We need 200 a year of the piece that keeps a spherical roller bearing on its pin, where a robot's spring balancer pulls on the arm. The bearing measures 25 × 52 × 23 mm; its inner ring is 34 mm across at the face and rests against a shoulder of the pin, whose 25 mm journal ends 0.3 mm inside the ring's free face. An M8 cap screw with a 13 mm head goes into the pin's end on the axis. The balancer's 5.3 kN runs radially through the journal, so this piece only holds the ring endways while the outer ring swings and tilts a little round it. The place is indoors, with some oil mist.

Only the inner ring may be touched: anything wider than 34 mm could rub on the seal or the outer ring when the bearing tilts. Anything near 25 mm would miss the ring altogether.

A plain disc of 31 mm sits between the two. It overlaps the ring by 3 mm all round and stays 1.5 mm inside its edge. Because the journal ends 0.3 mm short, a disc that stays flat presses on the ring and not on the pin, so the screw really clamps the bearing against its shoulder.

The 9 mm hole clears the M8 screw. The disc is 6 mm thick, because 3 mm would be too little to bridge from the 13 mm head out to the ring. A class 8.8 screw at its usual 25 N m pulls with about 17 kN. The ring's bore has a rounded corner of about 0.8 mm, so it bears the disc from a radius of 13.3 mm, and 3 mm of S355 yields into a dish at 2π × (355 × 3² / 4) × (15.5 − 4.5) / (13.3 − 6.5) = 8.1 kN. Such a disc would close the 0.3 mm gap and sit on the pin. Twice the thickness bears four times as much, about 32 kN; an M8 × 20 screw still reaches 13.7 mm into the pin. The disc is laser-cut from S355 sheet, tumbled so that no burr lies on the ring's face, and blackened.

The part in FreeCAD (millimetres):

```python
"""Crank washer."""

import FreeCAD as App
import Part
from FreeCAD import Vector

CLEARANCE = {3: 3.4, 4: 4.5, 5: 5.5, 6: 6.6, 8: 9, 10: 11, 12: 13.5, 16: 17.5}

thickness = 6  # 3 would dish under the screw's pull and sit on the pin

washer = Part.makeCylinder(31 / 2, thickness)
window = Part.makeCylinder(CLEARANCE[8] / 2, thickness)

result = washer.cut(window)
Part.show(result)
```
